Needed: the top surface of a drone's right inner wing, 60 a year. Inboard it swells into a fairing that meets the fuselage's shoulder and is glued to it. Outboard it ends at the seam of a detachable panel.

The master surface is supplied. Datum is on the centre line; x runs right. The main spar leaves the centre line 532 mm ahead of the datum and is swept back 29.5°. The fairing's edge lies in an upright plane through x 241 abreast of the datum, toed in 3.8° at the front. The seam is square to the main spar, 1,120 mm along it, with a 0.6 mm gap shared by both panels. A draw latch is screwed on with two 2.9 mm screws, 90 aft of the spar, 13 and 24 inboard of the seam, into a block below.

The first rib stands 110 mm out from the fairing's edge. From there to the seam, ribs and rigid foam, 10 to 12 mm thick, are bonded under the skin. At 3 g, bending shortens it by 0.4 %. It is painted and sees sun and rain.

A thin skin that is squeezed lengthwise would buckle between its ribs. From the first rib outward the foam below holds it in place, so the skin only has to give a smooth, weatherproof face and carry its share of the strain. That allows a wall of 0.3 mm.

The 110 mm between the fuselage and the first rib need foam too. The skin's crown curves there at a radius of about 1 m, so bare skin buckles at 0.6 x 0.3 / 1,000, or under 0.02 %, against the 0.4 % at 3 g: the fairing would wrinkle in flight. To hold by itself it would have to be nearly 7 mm thick. So the foam's designer is asked to carry the 12 mm sheet on inboard from the first rib to the fairing's edge, bonded under the skin. Over about the last 30 mm it is tapered out, to fit the wedge between the skin and the fuselage's shoulder. The skin stays at 0.3 mm and relies on this foam: without it, the fairing isn't fit for 3 g.

ASA stands sunlight and takes the double curve of the fairing when it is thermoformed. Fairing and wing come out as one piece, so there is no joint across the airflow near the fuselage. The outline is routed after forming: along the fairing's plane at the root, and 0.3 mm short of the seam's middle at the outer end.

The only openings are two 3.4 mm holes for the latch's screws. They are clearance holes, because the latch's pull goes into the block and not into the skin.

The model, in CadQuery:

```python
"""Right inner upper skin, drawn as the left one and mirrored.

The origin is not the brief's datum: it lies in the chord plane, on the fairing's plane, 241 right of the centre line.
x runs square to the fairing's plane toward the fuselage, so the skin lies at negative x; y runs aft along that plane, z up.
"""

import math
import cadquery as cq

AXIS_Z = 440  # fuselage and pusher axis
WING_Z = 565  # chord plane
BOND = 0.15  # glue line
CLEAR = {3: 3.4, 4: 4.5, 5: 5.5, 6: 6.6}  # clearance holes
BODY = [(-750, 220, 0.36), (-600, 263, 0.215), (-400, 294, 0.1), (-200, 304, 0.008), (0, 298, -0.065), (200, 278, -0.13),
        (450, 237, -0.203), (700, 176, -0.288), (900, 110, -0.375), (1070, 38, -0.47)]
DOME_Y = BODY[0][0]
LE_Y, LE_SWEEP = -672, 29.5  # leading edge on the centre line
TE_Y, TE_SWEEP = -112, 26
THICKNESS, CAMBER, NOSE_DRAFT = 0.12, 0.3, 0.012  # cambered near the nose only, so that the elevons trim it with 5 deg
UPPER_SKIN = 0.3  # the upper skins lie on cores
FAIRING_X, FAIRING_TOE = 241, 3.8  # the fairing's edge on the fuselage lies in an upright plane through this x at y = 0, toed in at the front
FAIRING_REACH = 380
SPAR_Y = -532
SEAM_S, SEAM_GAP = 1120, 0.6
SEAM_LATCH_C = 90
SEAM_LATCH_SCREWS = (13, 24)


def sin(degrees):
    return math.sin(math.radians(degrees))


def cos(degrees):
    return math.cos(math.radians(degrees))


def tan(degrees):
    return math.tan(math.radians(degrees))


def steps(first, last, count):
    return [first + (last - first) * k / count for k in range(count + 1)]


def solve(miss, low, high):
    """Where miss changes its sign between low and high."""
    rising = miss(high) > miss(low)
    for _ in range(40):
        middle = (low + high) / 2
        low, high = (low, middle) if (miss(middle) > 0) == rising else (middle, high)
    return middle


SPAR = cq.Plane((0, SPAR_Y, 0), (cos(LE_SWEEP), sin(LE_SWEEP), 0), (0, 0, 1))
ROOT = cq.Plane((FAIRING_X, 0, 0), (cos(FAIRING_TOE), -sin(FAIRING_TOE), 0), (0, 0, 1))


def from_spar(along, aft):
    """A point given in the frame SPAR, in the frame ROOT."""
    return ROOT.toLocalCoords(SPAR.toWorldCoords((along, aft, 0)))


def meridian(y):
    """Radius and slope of the fuselage at a station."""
    k = max(0, min(len(BODY) - 2, sum(row[0] <= y for row in BODY) - 1))
    (y0, r0, m0), (y1, r1, m1) = BODY[k:k + 2]
    step, d = y1 - y0, y - y0
    a = (3 * (r1 - r0) / step - 2 * m0 - m1) / step
    b = (m0 + m1 - 2 * (r1 - r0) / step) / step ** 2
    return r0 + d * (m0 + d * (a + d * b)), m0 + d * (2 * a + 3 * d * b)


def radius(y, depth=0.0):
    """Radius of the surface that lies this deep under the outside."""
    r, slope = meridian(y)
    return r - depth * math.hypot(1, slope)


def foil(t):
    """The wing's section in chords, from the nose (t = 0) to the trailing edge (1), on the upper side."""
    along = t * (t + NOSE_DRAFT) / (1 + NOSE_DRAFT)
    half = 5 * THICKNESS * (0.2969 * t - 0.126 * t ** 2 - 0.3516 * t ** 4 + 0.2843 * t ** 6 - 0.1036 * t ** 8)
    return along, half * (1 + CAMBER * (1 - along) ** 2)


def plain_wing(out, t):
    """A point of the wing without its fairing, this far out from the fairing's plane: y in that plane, and z."""
    along, high = foil(t)
    y0, slope = LE_Y + along * (TE_Y - LE_Y), tan(LE_SWEEP) + along * (tan(TE_SWEEP) - tan(LE_SWEEP))
    x = (FAIRING_X + out / cos(FAIRING_TOE) + y0 * tan(FAIRING_TOE)) / (1 - slope * tan(FAIRING_TOE))
    chord = TE_Y - LE_Y + x * (tan(TE_SWEEP) - tan(LE_SWEEP))
    return (x - FAIRING_X) * sin(FAIRING_TOE) + (y0 + slope * x) * cos(FAIRING_TOE), high * chord


def shoulder(along):
    """Height over the chord plane at which the fairing's plane cuts the fuselage."""
    x, y = FAIRING_X + along * sin(FAIRING_TOE), along * cos(FAIRING_TOE)
    return math.sqrt(max(radius(y, -BOND) ** 2 - x * x, 0)) + AXIS_Z - WING_Z


FAIRING_ENDS = solve(shoulder, DOME_Y, -400), solve(shoulder, 0, 400)


def mould_line(out, t):
    """A point on the inside of the wing's skin, in the frame ROOT. Toward the fuselage the section swells into the fairing."""
    (y, z), (root_y, root_z) = plain_wing(out, t), plain_wing(0, t)
    edge = FAIRING_ENDS[0] + (FAIRING_ENDS[1] - FAIRING_ENDS[0]) * t * (t + 0.3) / 1.3
    near = max(0, 1 - out / FAIRING_REACH)
    return cq.Vector(out, y + (edge - root_y) * near ** 5, z + (shoulder(edge) - root_z) * near ** 6)


def skin_point(out, t, wall=0.0):
    """The same, moved outward by wall within its section."""
    point = mould_line(out, t)
    if not wall:
        return point
    normal = (mould_line(out + 0.01, t) - point).cross(mould_line(out, t + 1e-5) - point).normalized()
    return point + cq.Vector(0, normal.y, normal.z) * (wall / (1 - normal.x ** 2))


CHORD_STEPS = steps(0, 1, 20)


def skin_curve(out, wall):
    """A section of the skin between its two glue lines in the chord plane."""
    first, last = (solve(lambda t: skin_point(out, t, wall).z - BOND / 2, *span) for span in ((-0.015, 0.05), (0.95, 1.04)))
    points = [skin_point(out, first + (last - first) * t, wall) for t in CHORD_STEPS]
    return cq.Edge.makeSpline(points, parameters=CHORD_STEPS)


def skin(stations):
    sections = []
    for out in stations:
        inside, outside = skin_curve(out, 0), skin_curve(out, UPPER_SKIN)
        sections.append(cq.Wire.assembleEdges([
            inside,
            cq.Edge.makeLine(inside.endPoint(), outside.endPoint()),
            outside,
            cq.Edge.makeLine(outside.startPoint(), inside.startPoint()),
        ]))
    return cq.Workplane(obj=cq.Solid.makeLoft(sections))


INNER_STATIONS = [0, 15, 32, 52, 75, 102, 134, 172, 216, 266, 322, 384, 452, 526, 606, 692, 780, 870]


def beyond_seam():
    """All that lies outboard of the seam."""
    s = SEAM_S - SEAM_GAP / 2
    corners = [from_spar(a, c) for a, c in ((s, -400), (s + 900, -400), (s + 900, 900), (s, 900))]
    return cq.Workplane("XY").polyline(corners).close().extrude(200, both=True)


def skin_height(point):
    """Height of the skin's inside over a point in plan."""
    return mould_line(point.x, solve(lambda t: mould_line(point.x, t).y - point.y, 0, 1)).z


def on_wing(along, aft):
    """A plane on the upper skin; z points away from it, and x along the spar."""
    points = [from_spar(along + a, aft + b) for a, b in ((0, 0), (1, 0), (0, 1))]
    centre, outboard, behind = (cq.Vector(point.x, point.y, skin_height(point) + UPPER_SKIN) for point in points)
    return cq.Plane(centre, outboard - centre, (outboard - centre).cross(behind - centre))


def latch_holes():
    """For the seam latch's screws in the inner skin."""
    return (
        cq.Workplane(on_wing(SEAM_S, SEAM_LATCH_C))
        .pushPoints([(-s, 0) for s in SEAM_LATCH_SCREWS])
        .circle(CLEAR[3] / 2)
        .extrude(5, both=True)
    )


def make_left_inner_upper_skin():
    return skin(INNER_STATIONS).cut(beyond_seam()).cut(latch_holes())


result = make_left_inner_upper_skin().mirror("YZ")
```
